- This pinion drives a servo's output wheel, and is the most heavily loaded small gear in the train.
- Datum: its axis, z = 0 at the output wheel's lower face.
- Output wheel: hardened steel, 32 teeth, module 0.5, 20 degrees, profile shift -0.3, z = 0 to 3.7, centre distance 11.0 mm. The ratio is 2.67 to 1.
- A bronze wheel, 2.2 mm wide, sits on the same axis at z = 4.05 to 6.25 and brings in the torque.
- Bearing sleeve: brass, 2.98 mm outside, bonded in, with a 3.6 mm head on a 45-degree cone at the upper end. It runs on a 2 mm pin.
- Axial room: z = -0.05 to 6.35.
- 0.41 N m at stall, both ways, plus kerb shocks; greased.
- Quantity: 50,000 a year.

The ratio gives 12 teeth. A profile shift of +0.3 just avoids undercut and matches the wheel's -0.3.

At 3 mm pitch radius, 0.41 N m is 137 N. Over 3.7 mm at module 0.5 that makes about 250 MPa in the tooth before any shock. I use 16MnCr5, hobbed and then case hardened: a hard skin against wear, a tough core against kerbs.

Teeth run the whole 6.25 mm. Over the upper 2.2 mm they are cut down from 7.3 to 6.4 mm across, and the bronze wheel is pressed over them. The teeth themselves are the key, and the step stops the wheel.

Hardening moves a bore, so this one is ground to 3.0 mm afterwards, which leaves the sleeve 0.02 mm for its bond. About 1 mm of steel remains under the tooth roots. A 45-degree countersink, 4 mm across, takes the sleeve's head inside the pinion's length, and thins that wall to 0.5 mm at the very end.

CAD program (CadQuery, mm):

```python
"""Pinion 3, drawn upside down: z = 0 is its upper end, 6.25 mm above the output wheel's lower face."""

import math
import cadquery as cq

PRESSURE_ANGLE = 20
STAGES = [(0.3, 10, 50, 0.4), (0.3, 11, 49, 0.5), (0.4, 10, 35, 0.4), (0.5, 12, 32, 0.3)]  # module, pinion, wheel, shift
PINIONS = [(module, pinion, shift) for module, pinion, wheel, shift in STAGES]  # on the motor and on gears 1, 2 and 3
FACES = [1, 1.3, 2.2, 3.7]  # the wheels' widths
END_FLOAT = 0.05
WHEEL_GAP = 0.35  # more than two neighbours can float toward each other
WHEEL_1_Z = 27.5
WHEEL_2_Z = WHEEL_1_Z + FACES[0] + WHEEL_GAP
PINION_3_Z = WHEEL_2_Z + FACES[1] + WHEEL_GAP
OUTPUT_Z = PINION_3_Z
WHEEL_3_Z = OUTPUT_Z + FACES[3] + WHEEL_GAP
GEAR_3_TOP = WHEEL_3_Z + FACES[2]
HAT_ROOF = 2
HAT_H = WHEEL_3_Z - WHEEL_GAP - WHEEL_2_Z
PINION_2_Z = WHEEL_2_Z + HAT_H - HAT_ROOF
PINION_L = [2.2, PINION_3_Z - END_FLOAT - WHEEL_1_Z, GEAR_3_TOP + 0.2 - PINION_2_Z, GEAR_3_TOP - PINION_3_Z]
SPIGOT_D = [None, 3.7, 4.5, 6.4]  # the pinions' teeth are cut down to this and key into their wheels
SPIGOT_L = [None, FACES[0], HAT_ROOF, FACES[2]]
SLEEVE_D = 3
SLEEVE_SINK_D = 4


def polar(radius, degrees):
    return radius * math.cos(math.radians(degrees)), radius * math.sin(math.radians(degrees))


def tip_d(module, teeth, shift):
    return module * (teeth + 2 + 2 * shift)


def root_d(module, teeth, shift):
    return module * (teeth - 2.5 + 2 * shift)


def involute_outline(module, teeth, shift, tip=None, z=0):
    """Spur teeth at height z, the first on +x; tip replaces the usual diameter."""
    alpha = math.radians(PRESSURE_ANGLE)
    base = module * teeth / 2 * math.cos(alpha)
    foot, top = root_d(module, teeth, shift) / 2, (tip or tip_d(module, teeth, shift)) / 2

    def half(radius):
        roll = math.acos(min(base / radius, 1))
        at_pitch = (math.pi / 2 + 2 * shift * math.tan(alpha)) / teeth
        return math.degrees(at_pitch + math.tan(alpha) - alpha - math.tan(roll) + roll)

    start, pitch = max(base, foot), 360 / teeth
    middle = (start + top) / 2
    outline = cq.Workplane("XY", origin=(0, 0, z)).moveTo(*polar(foot, -half(start)))
    for k in range(teeth):
        axis = k * pitch
        if start > foot:
            outline = outline.lineTo(*polar(start, axis - half(start)))
        outline = (
            outline
            .threePointArc(polar(middle, axis - half(middle)), polar(top, axis - half(top)))
            .threePointArc(polar(top, axis), polar(top, axis + half(top)))
            .threePointArc(polar(middle, axis + half(middle)), polar(start, axis + half(start)))
        )
        if start > foot:
            outline = outline.lineTo(*polar(foot, axis + half(start)))
        outline = outline.threePointArc(
            polar(foot, axis + pitch / 2), polar(foot, axis + pitch - half(start))
        )
    return outline.close()


def pinion(gear):
    """The pinion of gear 1, 2 or 3, standing on its spigot."""
    teeth = involute_outline(*PINIONS[gear], z=SPIGOT_L[gear]).extrude(PINION_L[gear] - SPIGOT_L[gear])
    spigot = involute_outline(*PINIONS[gear], tip=SPIGOT_D[gear]).extrude(SPIGOT_L[gear])
    return teeth.union(spigot)


result = (
    pinion(3)
    .faces("<Z")
    .workplane(origin=(0, 0, 0))
    .cskHole(SLEEVE_D, SLEEVE_SINK_D, 90)
)
```
